Inside a pressure cooker's handle, this part links a thumb slider, a lock rod and a pressure float. Distances from the pot's axis, heights from the hob.

- It slides 5 mm outward to unlock.
- Float, at 98: a collar 10 across and 4.5 high, with a 6.6 stem above. The collar's top is at height 238.4 when down; the float rises 5. Locked, the collar must pass. Drawn back, it must be held down. Once risen, it must block the slide.
- Guides at the float: 19.6 apart. Ceiling there: 241.5.
- Lid below: top at 231 near its edge, which drops away at radius 112 with a 5.5 rounding.
- At 130.5: a 4.5 mm rod on the centreline and 2.2 mm screws 6 either side. The top face there is at 225.5.
- Spring: 6 outside, 5 inside, from 136 to a rib at 153 with a 4.6 slot; 2.9 to 4.9 N.
- Steam; 100,000 a year.

The float works above the lid, while the slider and rod connect beyond its edge, 15.5 mm lower. One strip of 2 mm 304 with a 60° joggle joins the two levels and clears the lid's rounded edge by about 1.1 mm. It is blanked and bent in a progressive die.

At the float I cut a keyhole: an 11.4 mm hole that passes the 10 mm collar, and a 7.6 mm slot, open toward the pot, that passes only the stem. Locked, the hole stands over the float. Drawn back 5 mm, the slot's two prongs stand over the collar and hold it down. If the collar has risen into the hole, the slot's corners catch it after 1.0 mm.

The plate is 19.2 mm wide, to run in its guides. At the outer end it narrows to a 4 mm tongue that keeps the spring in line and runs through the rib's slot. The 4.6 mm rod hole lets the rod be welded in from above.

The model, in CadQuery:

```python
"""Lock plate. Joggled down over the lid's step. Its keyhole passes the float's collar; drawn back, the fork holds the collar down."""

from math import radians, tan
import cadquery as cq

FLOAT_X = 98
SLIDER_X = 130.5
POST_Y = 6
ROD_D = 4.5
PLATE_T, PLATE_W, PLATE_X, PLATE_Z, TONGUE_W, TONGUE_X = 2, 19.2, (88, 136), (239, 223.5), 4, 158
JOGGLE_X = 106.5
JOGGLE_ANGLE = 60
FLOAT_D = 6.6
FLOAT_HEAD_D = 10
KEYHOLE_D, KEYHOLE_W = FLOAT_HEAD_D + 1.4, FLOAT_D + 1

JOGGLE_END = JOGGLE_X + (PLATE_Z[0] - PLATE_Z[1]) / tan(radians(JOGGLE_ANGLE))
PLATE_HOLES = [(FLOAT_X, 0, KEYHOLE_D), (SLIDER_X, 0, ROD_D + 0.1), (SLIDER_X, POST_Y, 2.4), (SLIDER_X, -POST_Y, 2.4)]
PLATE_PLAN = [
    (FLOAT_X, KEYHOLE_W / 2),
    (PLATE_X[0], KEYHOLE_W / 2),
    (PLATE_X[0], PLATE_W / 2),
    (PLATE_X[1], PLATE_W / 2),
    (PLATE_X[1], TONGUE_W / 2),
    (TONGUE_X, TONGUE_W / 2),
]

t, (high, low) = PLATE_T, PLATE_Z
shift = t * tan(radians(JOGGLE_ANGLE / 2))  # from a bend's lower corner to its upper one, along x

# The joggled sheet, seen from the side
sheet = (
    cq.Workplane("XZ")
    .polyline([
        (PLATE_X[0], high),
        (JOGGLE_X, high),
        (JOGGLE_END, low),
        (TONGUE_X, low),
        (TONGUE_X, low + t),
        (JOGGLE_END + shift, low + t),
        (JOGGLE_X + shift, high + t),
        (PLATE_X[0], high + t),
    ])
    .close()
    .extrude(PLATE_W, both=True)
)
bends = [
    (JOGGLE_X, high, t),
    (JOGGLE_X + shift, high + t, 2 * t),
    (JOGGLE_END, low, 2 * t),
    (JOGGLE_END + shift, low + t, t),
]
for x, z, r in bends:
    sheet = sheet.edges(cq.selectors.NearestToPointSelector((x, 0, z))).fillet(r)

# The outline from above: tongue, shoulders, fork tips and outer corners are rounded in turn
plan = (
    cq.Workplane("XY", origin=(0, 0, low))
    .polyline(PLATE_PLAN + [(x, -y) for x, y in reversed(PLATE_PLAN)])
    .close()
    .extrude(20)
    .edges("|Z and >X").fillet(1)
    .edges("|Z").edges("<Y or >Y").edges(">X").fillet(1)
    .edges("|Z and <X").edges("not(<Y or >Y)").fillet(1)
    .edges("|Z and <X").edges("<Y or >Y").fillet(3)
)
for x, y, d in PLATE_HOLES:
    plan = plan.cut(cq.Workplane("XY", origin=(x, y, low)).circle(d / 2).extrude(20))

result = sheet.intersect(plan)
```
